In a small robot arm, this piece carries a servo's torque into the next link and lets the wiring through. It serves two joints. Datum: the joint axis, with z = 0 at the bearing's outer face and z positive toward the next link.

- Bearing 25 × 32 × 4 mm, from z = −4 to 0.
- Servo horn: face at z = −20, Ø16, four M2 threads on an 8 mm square, centre pilot Ø5.
- Next link: a groove from z = 3.2 to 7.7, 33 mm across, with two opposite keys 7 mm wide. Their tips stand at radii 14 and 12.5 in one joint, 13.5 and 13 in the other, which is turned by 90°. An M2 screw holds each key.
- A sleeved lead, Ø2, comes from beside the joint and goes on along the axis.
- Travel up to ±165°; torque 0.6 N m at stall.
- 4,000 a year.

Nearly all of it is round and concentric with the bearing, so it is turned from 6061-T6 bar, and only window, notches and holes are milled or drilled.

The waist is 20 mm across, so the bearing slides over it onto the 25 mm journal and stops at a 27 mm shoulder. A 2 mm ring at the end takes the horn's screws.

The lead enters through a window 6 mm high and 240° wide. Over 330° of travel it touches the wall only in about the last 50° at each end, and there the wall is rounded. Taken as an open strip, the remaining wall sees 600 × 2 / (18.8 × 2³ / 3) = 24 MPa at stall, far below the alloy's yield.

The disc has four notches, one pair for each joint, so one piece serves both. Their floors differ in depth, and a link fits one way only. The notch flanks carry the torque, about 20 N a key, and the M2 screws don't.

The part in CadQuery (millimetres):

```python
"""Wrist coupling."""

import math
import cadquery as cq

DISC_FROM, DISC = 3.2, 4.5
KEY, KEY_CORNER, KEY_RELIEF = 7, 1.5, 0.5  # each half shell has a key that lies in a notch of the disc and carries the torque
JOURNAL_LEAD, JOURNAL_WALL, RING = 1, 3, 2
WALL_ANGLE = 50  # the waist's wall reaches so far to each side, and ends in a round; the window for the lead is 240 degrees wide
RUN_OUT = 0.1  # that round runs out of the turned face, and leaves no step in it
HORN_PILOT = 5
PRESS = 0.01  # k5 under a bearing's thin inner ring; the shoulder and the horn screws locate it
BREAK = 0.4  # lead-in on turned edges


class Servo:
    """A bus servo's case: nose and tail lie to either side of the output shaft."""

    def __init__(self, horn_grid, horn_screw):
        self.horn_grid = horn_grid
        self.horn_screw = horn_screw


class Joint:
    """One size of joint: its servo, bearing and coupling."""

    def __init__(self, servo, bore, wide, shoulder_d, disc_d, keys, waist_d, waist_wall, waist, window, opens, sunk=0):
        self.servo = servo
        self.bore = bore
        self.wide = wide
        self.shoulder_d = shoulder_d
        self.disc_d = disc_d
        self.keys = keys  # radius of each notch's floor; they differ, so that a link goes on one way only
        self.waist_d = waist_d
        self.waist_wall = waist_wall
        self.waist = waist
        self.window = window
        self.opens = opens  # the way that the window faces in mid travel; 90 is the servo's nose
        self.sunk = sunk  # how far the bearing lies inside the link

    @property
    def inner_face(self):
        return -self.sunk - self.wide

    @property
    def horn_at(self):
        return self.inner_face - JOURNAL_LEAD - self.waist


SMALL_SERVO = Servo(horn_grid=8, horn_screw=2)  # the stock micro case of the STS3032 class, with sockets for JST PH plugs
WRIST_JOINT = Joint(
    SMALL_SERVO, bore=25, wide=4, shoulder_d=27, disc_d=33, keys=(14, 13.5, 12.5, 13),
    waist_d=20, waist_wall=2, waist=15, window=6, opens=90,
)  # bearing 6705


def turned(*outline):
    """A piece turned about z from its (radius, z) outline."""
    return cq.Workplane("XZ").polyline(outline).close().revolve(360, (0, 0, 0), (0, 1, 0))


def coupling_outline(joint):
    """Radius and z of a coupling's outside, from the ring's face to the disc's."""
    waist, journal, shoulder, disc = joint.waist_d / 2, (joint.bore + PRESS) / 2, joint.shoulder_d / 2, joint.disc_d / 2
    ring, start, top = joint.horn_at, joint.inner_face - JOURNAL_LEAD, DISC_FROM + DISC
    return [(waist - BREAK, ring), (waist, ring + BREAK), (waist, start), (journal - BREAK, start), (journal, start + 2 * BREAK), (journal, -joint.sunk),
            (shoulder, -joint.sunk), (shoulder, DISC_FROM), (disc - BREAK, DISC_FROM), (disc, DISC_FROM + BREAK), (disc, top - BREAK), (disc - BREAK, top)]


def coupling_bore(joint):
    """Radius and z of its inside, from the disc's face to the ring."""
    wide, narrow, top = joint.bore / 2 - JOURNAL_WALL, joint.waist_d / 2 - joint.waist_wall, DISC_FROM + DISC
    step = joint.inner_face + JOURNAL_LEAD
    return [(wide + BREAK, top), (wide, top - BREAK), (wide, step + wide - narrow), (narrow, step), (narrow, joint.horn_at + RING)]


def key_notches(joint):
    """Angle and floor radius of each notch in the disc."""
    return list(zip(range(0, 360, 360 // len(joint.keys)), joint.keys))


def wall_end(joint):
    """Middle (its x) and radius of the round in which the waist's wall ends, with the window facing +x."""
    r = joint.waist_wall - 0.5
    return -(joint.waist_d / 2 + RUN_OUT - r) * math.cos(math.radians(WALL_ANGLE)), r


def waist_window(joint):
    middle, r = wall_end(joint)
    base = cq.Workplane("XY", origin=(0, 0, joint.horn_at + RING))
    wall = (
        base.circle(joint.waist_d / 2 + RUN_OUT).extrude(joint.window)
        .intersect(base.center(middle + r - joint.bore / 2, 0).rect(joint.bore, joint.bore).extrude(joint.window))
        .edges("|Z").fillet(r)
    )
    window = base.circle(joint.bore / 2).extrude(joint.window).cut(wall)
    return window.rotate((0, 0, 0), (0, 0, 1), joint.opens)


joint = WRIST_JOINT

piece = turned((HORN_PILOT / 2, joint.horn_at), *coupling_outline(joint), *coupling_bore(joint), (HORN_PILOT / 2, joint.horn_at + RING))
piece = piece.cut(waist_window(joint))

horn_holes = (
    cq.Workplane("XY", origin=(0, 0, joint.horn_at))
    .rarray(joint.servo.horn_grid, joint.servo.horn_grid, 2, 2)
    .circle(joint.servo.horn_screw / 2 + 0.15)
    .extrude(RING)
)
piece = piece.cut(horn_holes)

for angle, floor in key_notches(joint):
    notch = (
        cq.Workplane("XY", origin=(floor + KEY, 0, DISC_FROM - KEY_RELIEF))
        .box(2 * KEY, KEY, DISC + KEY_RELIEF, centered=(True, True, False))
        .edges("|Z").fillet(KEY_CORNER)
    )
    screw = cq.Workplane("YZ", origin=(floor - 8, 0, DISC_FROM + DISC / 2)).circle(1).extrude(8)  # M2
    for tool in (notch, screw):
        piece = piece.cut(tool.rotate((0, 0, 0), (0, 0, 1), angle))

result = piece
```
